This part closes the front of a turning head that peels and threads steel bar. It guides four blade holders in front and carries three roller shafts behind.

Datum: the head's front face, z rearward, radii from the axis.
- **Bar:** up to 46 across its ribs, passes through.
- **Blade holders:** at 45, 135, 225 and 315 degrees, sliding radially, z 6 to 28. Each lies from 6 before to 20 past its radius. A plate at z 6 covers them, held by four M6 screws, each 34 out along a holder's radius and 48 past it.
- **Shaft carriers:** spigots of 30 x 12 at radius 48, at 0, 120 and 240 degrees, shoulders at z 42. Each pushes outward with 15 kN. An M5 screw 23 to either side stops it turning.
- **Casing behind:** joint at z 40, bore 140, outside 208, three M10 threads (66, 180, 294 degrees) and an 8 mm dowel (195) on a 180 circle.
- **Cam disc:** open inside radius 80, slides back to z 28.

Wet, with chips. 400 a year.

Everything is centred on one axis, so I turn the cover from C45 and then mill the slots and bore the seats.

A front hub of 71 radius runs from z 6 to 28, inside the cam disc. Four 26 mm slots cut through it guide the holders. Behind it, a 12 mm flange reaches the casing, and a 2 mm spigot centres in the 140 bore with 0.02 a side.

The three 30 mm seats open at z 42. 15 kN on 30 x 12 is 42 N/mm², easy for C45, and at least 7 mm of metal remains outside each seat. The thin place is the floor between a seat and the slots' level, at 1.8 mm. It carries no roller load, as any end thrust lands on the face at z 42.

The cam disc comes right back to the flange, so the three M10 screws are countersunk flush. The bore is 50 for the bar, widened to 72 in front to give chips room.

CAD program (OpenSCAD, mm):

```openscad
// Front cover. Holds the three shaft carriers behind and the four blade holders in front.

$fn = 96;

BODY_R = 104;
BAR_BORE = 50;
HOLDER_Z = 6;
WEB_Z = 28;
CHAMBER_Z = 42;
COVER_CIRCLE = 180;
DOWEL_ANGLE = 195;
FRONT_SCREW_ANGLE = 66;
CHAMBER_R = 70;
REGISTER = 2;
SHAFT_R = 48;
SEAT_D = 30;
SEAT_L = 12;
NOTCH_R = 23;
NOTCH_DEPTH = 10;
DOWEL_D = 8;
PLATE_SCREW_DEPTH = 14;
CHIP_ROOM_R = 36;
HOLDER_TIP = 21;
HOLDER_ANGLES = [45, 135, 225, 315];
SLOT = [-6, 20];
FRONT_R = 71;
PLATE_SCREW = [34, 48];
CLEAR = 11;  // clearance hole for M10
BODY_PLAY = 0.07;
REGISTER_PLAY = 0.02;
DOWEL_SLIP = 0.03;
eps = 0.01;

SHAFT_ANGLES = [0, 120, 240];
FRONT_SCREW_ANGLES = [FRONT_SCREW_ANGLE, 180, -FRONT_SCREW_ANGLE];  // between the blade holders, which stay in when rollers are changed

r = BODY_R - BODY_PLAY;
spigot = CHAMBER_R - REGISTER_PLAY;
joint = CHAMBER_Z - REGISTER;

function toward(p, q, d) = p + d * (q - p) / norm(q - p);
function xy(p) = [p[0], p[1]];

// Corner points of a closed outline through (u, v) or (u, v, chamfer).
function outline(points) = let (n = len(points)) [
    for (i = [0 : n - 1])
        let (p = xy(points[i]),
             before = xy(points[(i + n - 1) % n]),
             after = xy(points[(i + 1) % n]),
             size = points[i][2])
        each len(points[i]) == 3
            ? [toward(p, before, size), toward(p, after, size)]
            : [p]
];

module bore(d, z0, z1) {
    translate([0, 0, z0])
        cylinder(d = d, h = z1 - z0);
}

module countersunk(d, face, through) {
    rim = 1.12 * d;
    hole = CLEAR / 2;
    rotate_extrude()
        polygon([
            [0, face - eps], [rim, face - eps], [rim, face],
            [hole, face + rim - hole], [hole, through], [0, through]
        ]);
}

module body() {
    rotate_extrude($fn = 360)
        polygon(outline([
            [CHIP_ROOM_R, HOLDER_Z, 0.5],
            [FRONT_R, HOLDER_Z, 0.5],
            [FRONT_R, WEB_Z],
            [r, WEB_Z, 1],
            [r, joint, 0.3],
            [spigot, joint],
            [spigot, CHAMBER_Z, 0.4],
            [BAR_BORE / 2, CHAMBER_Z, 0.5],
            [BAR_BORE / 2, WEB_Z, 0.5],
            [CHIP_ROOM_R, WEB_Z]
        ]));
}

difference() {
    body();

    // blade holder slots
    for (angle = HOLDER_ANGLES)
        rotate(angle)
            translate([HOLDER_TIP, SLOT[0], HOLDER_Z - eps])
                cube([BODY_R - HOLDER_TIP, SLOT[1] - SLOT[0], WEB_Z - HOLDER_Z + eps]);

    // seats of the shaft carriers, and holes for the M5 screws that stop them turning
    for (a = SHAFT_ANGLES)
        rotate(a) {
            translate([SHAFT_R, 0])
                bore(SEAT_D, CHAMBER_Z - SEAT_L - 0.2, CHAMBER_Z + eps);
            for (s = [1, -1])  // one set for each hand of thread
                translate([SHAFT_R, s * NOTCH_R])
                    bore(5, CHAMBER_Z - NOTCH_DEPTH, CHAMBER_Z + eps);
        }

    // front screws
    for (a = FRONT_SCREW_ANGLES)
        rotate(a)
            translate([COVER_CIRCLE / 2, 0])
                countersunk(10, WEB_Z, CHAMBER_Z);

    // head dowel
    rotate(DOWEL_ANGLE)
        translate([COVER_CIRCLE / 2, 0])
            bore(DOWEL_D + DOWEL_SLIP, WEB_Z - eps, CHAMBER_Z);

    // plate screws
    for (a = HOLDER_ANGLES)
        rotate(a)
            translate(PLATE_SCREW)
                bore(6, HOLDER_Z - eps, HOLDER_Z + PLATE_SCREW_DEPTH);
}
```
